A servo motor's front bearing sits in an aluminium seat that loosens when hot, so its outer ring has to be clamped from behind. That clamp is your part.

Zero is the rear face of the outer ring, positive rearwards. The ring is 62 mm outside, and its face runs in to about 52 mm; inside that is a thin shield that must not be touched. The ring stands 0.2 mm proud of the boss round it. Four M4 threads lie in the boss, evenly spaced on a 74 mm circle. The 36 mm shaft turns in the middle, and a rotating collar starts 16 mm back. The pocket around is 117 mm across.

Clamp the ring with at least 2 kN in all; shaft thrust against the clamp is 300 N. The place is dry but reaches about 100 °C. 12,000 a year.

A flat plate does this, so it is pierced and blanked from 3 mm S355 strip, then tumbled and zinc plated. Steel gives the stiffness to press on the ring across the 0.2 mm step.

The 55 mm bore leaves a band about 3 mm wide bearing on the outer ring, inside its rounded edge, and stays 1.5 mm outside the bearing's shield. It also clears the shaft by 9.5 mm all round.

The outline is a 68 mm square with 8 mm corners. The four 4.5 mm holes fall in the corners, with about 5.5 mm of metal outside them. The middle of each side still reaches 3 mm past the ring, so the clamp covers its full circle. A round plate with the same edge round the holes would be about 90 mm across and would add nothing over the ring.

To reach 2 kN, each screw needs only 500 N of tension.

CAD program (CadQuery, mm):

```python
"""Bearing plate. It clamps the front bearing's outer ring"""

import cadquery as cq

CLAMP_W = 68
CLAMP_R = 8
CLAMP_T = 3
CLAMP_CIRCLE = 74

M4_CLEAR = 4.5
BEARING_STOP_D = 55

result = (
    cq.Workplane("XY")
    .rect(CLAMP_W, CLAMP_W)
    .extrude(CLAMP_T)
    .edges("|Z")
    .fillet(CLAMP_R)
    .faces(">Z")
    .workplane(origin=(0, 0, CLAMP_T))
    .hole(BEARING_STOP_D)
    .faces(">Z")
    .workplane(origin=(0, 0, CLAMP_T))
    .polarArray(CLAMP_CIRCLE / 2, 45, 360, 4)
    .hole(M4_CLEAR)
)
```
